Right rear corner of a drone's chassis: joins rail, cross beam, arm hinge and landing leg.
- Datum: chassis middle at mid-height of the rails; x right, y forward.
- Rail: box 30 x 50 x 2.5 mm on x = 151, ending at y = -222. Beam: same section on y = -270, ending at x = 96.
- Hinge bracket: upright face centred at (190, -265), facing outward and 40° rearward. Its pattern leans 20.5° rearward at the top: four M6 screws at 21 x 25.4 mm, two 4 mm dowels 38 mm apart along the longer side, and a 17 mm way for leads.
- Leg mount below: two M6 screws from above at (150, -275) and (112, -243).
- A 16 mm lead conduit in the rail, on x = 149, ends at y = -228. Its leads and the hinge's must turn upward here.
- Load: 243 N m at the bracket's face.
- Wet, with farm chemicals. 400 a year, and 400 mirrored.

Five directions meet here: two box sections, an angled hinge, a leg and the leads. One solid block keeps them in a fixed relation without welding. At 400 of each hand I mill it from 6061 in five set-ups, with the hinge seat cut on an angle plate, and anodise it.

Each box section slides over a spigot 38 mm long. The spigot is 0.6 mm smaller than the section's inside and has 2 mm corners, to clear the section's tolerance and inner radii; epoxy fills the gap. Two M5 screws above and two below hold each joint.

The hinge seat has M6 threads 17 mm deep, because the 243 N m is held by highly tightened screws in aluminium. The dowel holes are 7 mm deep.

An upright well of 30 x 35 mm opens into both the hinge's lead bore and the conduit's 16.2 mm seat, so the leads can bend upward. A second pocket, 26 x 26.5 mm, only saves weight.

CAD program (build123d, mm):

```python
"""Corner block."""

import functools
import math
from build123d import *

CHASSIS_Z = 573  # middle of the rails
FOLD_X, FOLD_Y, FOLD_RISE = 230, 267, 9  # fold pins; the rear pair stands higher, the front pair lower
AZIMUTH = 40
ROLL = 20.5
CORNERS = {1: (1, 1), 2: (-1, 1), 3: (-1, -1), 4: (1, -1)}  # motor number: side, end
PITCH = {2: 0.4, 3: 0.5, 4: 0.7, 5: 0.8, 6: 1, 8: 1.25}
CLEAR = {2: 2.4, 3: 3.4, 4: 4.5, 5: 5.5, 6: 6.6}
RUN_OUT = 2.5
LEAD_IN = 0.8
RAIL_W, RAIL_H, RAIL_WALL = 30, 50, 2.5
RAIL_X, RAIL_END = 151, 222
RAIL_OUT = RAIL_X + RAIL_W / 2
BEAM_Y, BEAM_END = 270, 96
SPIGOT_LENGTH, SPIGOT_BORE, SPIGOT_DEPTH = 38, 20, 52
SPIGOT_PLAY, SPIGOT_CORNER = 0.6, 2  # for the tolerance and the inside corners of box section to EN 755-8; epoxy fills the play
CONDUIT_X = 149
CONDUIT_SEAT = 16.2
RAIL_SCREWS, BEAM_SCREWS = (192, 208), (67, 83)
SEAT_BORE, SEAT_THREAD = 44, 17  # depths of the cable bore and the threads behind the hinge bracket
WELL = (132, 162, -262, -227)  # cable well in each corner block
NECK_X = -32
NECK_Y = -26
NECK_SCREWS = (10.5, 12.7)
DOWEL, DOWEL_Z, DOWEL_DEPTHS = (4, 12), 19, (7, 6)  # holes in the corner block and in the bracket
CABLE_BORE = 17
LEG_TOP = (131, 259)
MOUNT_SCREW = 25


def sin(degrees):
    return math.sin(math.radians(degrees))


def cos(degrees):
    return math.cos(math.radians(degrees))


def tan(degrees):
    return math.tan(math.radians(degrees))


def heading(a, b):
    return math.degrees(math.atan2(b[1] - a[1], b[0] - a[0]))


def polar(radius, angle, centre=(0, 0)):
    return centre[0] + radius * cos(angle), centre[1] + radius * sin(angle)


def four(x, y):
    return [(x, y), (-x, y), (-x, -y), (x, -y)]


def outline(*corners):
    """A face from corners (u, v) or (u, v, radius)."""
    runs = []
    for before, corner, after in zip(corners[-1:] + corners[:-1], corners, corners[1:] + corners[:1]):
        p = Vector(*corner[:2])
        if len(corner) == 2 or not corner[2]:
            runs.append([p])
            continue
        a, b = ((Vector(*q[:2]) - p).normalized() for q in (before, after))
        half, r = a.get_angle(b) / 2, corner[2]
        runs.append([p + a * (r / tan(half)), p + (a + b).normalized() * (r / sin(half) - r), p + b * (r / tan(half))])
    edges = []
    for run, following in zip(runs, runs[1:] + runs[:1]):
        if len(run) == 3:
            edges.append(Edge.make_three_point_arc(*run))
        if (following[0] - run[-1]).length > 1e-6:
            edges.append(Edge.make_line(run[-1], following[0]))
    face = Face(Wire(edges))
    return face if face.normal_at().Z > 0 else -face


def panel(u0, u1, v0, v1, radius=0):
    return [(u0, v0, radius), (u1, v0, radius), (u1, v1, radius), (u0, v1, radius)]


def inset(corners, by):
    """The same outline with every side moved inward."""
    turn = math.copysign(1, sum(a[0] * b[1] - a[1] * b[0] for a, b in zip(corners, corners[1:] + corners[:1])))
    moved = []
    for before, corner, after in zip(corners[-1:] + corners[:-1], corners, corners[1:] + corners[:1]):
        a, b = heading(before, corner), heading(corner, after)
        bend = (b - a + 180) % 360 - 180
        radius = corner[2] - by * math.copysign(1, bend * turn) if len(corner) > 2 and corner[2] else 0
        moved.append((*polar(by / cos(bend / 2), a + bend / 2 + 90 * turn, corner), max(radius, 0.2) if radius else 0))
    return moved


def prism(corners, start, end, plane=Plane.XY, mode=Mode.ADD):
    extrude(plane.offset(start) * outline(*corners), amount=end - start, dir=plane.z_dir, mode=mode)


def drafted(corners, start, end, draft, plane=Plane.XY, mode=Mode.ADD):
    """A prism whose sides lean in by the draft from start to end."""
    return loft([plane.offset(start) * outline(*corners), plane.offset(end) * outline(*inset(corners, abs(end - start) * tan(draft)))], ruled=True, mode=mode)


def block(x0, x1, y0, y1, z0, z1, radius=0, mode=Mode.ADD):
    prism(panel(x0, x1, y0, y1, radius), z0, z1, mode=mode)


def rod(at, way, d, length, mode=Mode.ADD):
    """A cylinder from a point, or one from each of a list of points."""
    with Locations(*[Plane(start, z_dir=way) for start in (at if isinstance(at, list) else [at])]):
        Cylinder(d / 2, length, align=(Align.CENTER, Align.CENTER, Align.MIN), mode=mode)


def hole(at, way, d, depth):
    rod(at, way, d, depth, Mode.SUBTRACT)


def tapped(at, way, size, depth, pitch=None):
    """A blind thread with its run-out."""
    pitch = pitch or PITCH[size]
    hole(at, way, size, depth)
    hole(at, way, size - pitch, depth + RUN_OUT * pitch)


X, Y, Z = Vector(1, 0, 0), Vector(0, 1, 0), Vector(0, 0, 1)
PIN_ROLL = {1: 180 + ROLL, 2: -ROLL, 3: 180 - ROLL, 4: ROLL}
HINGE = {n: Pos(side * FOLD_X, end * FOLD_Y, CHASSIS_Z - end * FOLD_RISE) * Rot(0, 0, heading((0, 0), (side * cos(AZIMUTH), end * sin(AZIMUTH)))) * Rot(PIN_ROLL[n], 0, 0)
         for n, (side, end) in CORNERS.items()}
SEAT = Plane(Pos(0, 0, -CHASSIS_Z) * HINGE[4] * Pos(NECK_X, NECK_Y, 0) * Rot(0, 90, 0))  # the face under the bracket; its z points out along the arm
SEAT_SCREWS, SEAT_DOWELS = four(*NECK_SCREWS[::-1]), [(s * DOWEL_Z, 0) for s in (1, -1)]
SPIGOTS = [Plane((RAIL_X, -RAIL_END, 0), Z, Y), Plane((BEAM_END, -BEAM_Y, 0), Z, -X)]
SPIGOT_BORES = [((CONDUIT_X, SPIGOT_LENGTH - RAIL_END, 0), CONDUIT_SEAT), ((BEAM_END - SPIGOT_LENGTH, -BEAM_Y, 0), SPIGOT_BORE)]
MOUNT_HOLES = [polar(s * MOUNT_SCREW, -AZIMUTH, (LEG_TOP[0], -LEG_TOP[1])) for s in (1, -1)]


@functools.cache
def make_corner_block():
    back, w, h = -BEAM_Y - RAIL_W / 2, RAIL_W / 2 - RAIL_WALL - SPIGOT_PLAY / 2, RAIL_H / 2 - RAIL_WALL - SPIGOT_PLAY / 2
    seat = [(SEAT.origin.X + (y - SEAT.origin.Y) * tan(AZIMUTH), y) for y in (back, -244)]
    spigot = panel(-h, h, -w, w, SPIGOT_CORNER)
    with BuildPart() as corner:
        prism([(BEAM_END, back), *seat, (RAIL_OUT, -228, 6.5), (RAIL_OUT, -RAIL_END), (116, -RAIL_END), (BEAM_END, -238)], -RAIL_H / 2, RAIL_H / 2)
        for root, (tip, bore) in zip(SPIGOTS, SPIGOT_BORES):
            prism(spigot, 0, SPIGOT_LENGTH - LEAD_IN, root)
            drafted(spigot, SPIGOT_LENGTH - LEAD_IN, SPIGOT_LENGTH, 45, root)
            hole(tip, -root.z_dir, bore, SPIGOT_DEPTH)
        block(*WELL, -RAIL_H, RAIL_H, 6.5, Mode.SUBTRACT)
        block(102, 128, -280.5, -254, -RAIL_H, RAIL_H, 6.5, Mode.SUBTRACT)  # lightening
        hole(SEAT.origin, -SEAT.z_dir, CABLE_BORE, SEAT_BORE)
        tapped([SEAT.from_local_coords(at) for at in SEAT_SCREWS], -SEAT.z_dir, 6, SEAT_THREAD)
        hole([SEAT.from_local_coords(at) for at in SEAT_DOWELS], -SEAT.z_dir, DOWEL[0], DOWEL_DEPTHS[0])
        for s in (1, -1):
            for x, y in [(RAIL_X, -y) for y in RAIL_SCREWS] + [(x, -BEAM_Y) for x in BEAM_SCREWS]:
                hole((x, y, s * h), -Z * s, 5, h)
        for x, y in MOUNT_HOLES:
            hole((x, y, -RAIL_H), Z, CLEAR[6], 2 * RAIL_H)
    return corner.part


result = make_corner_block()
```
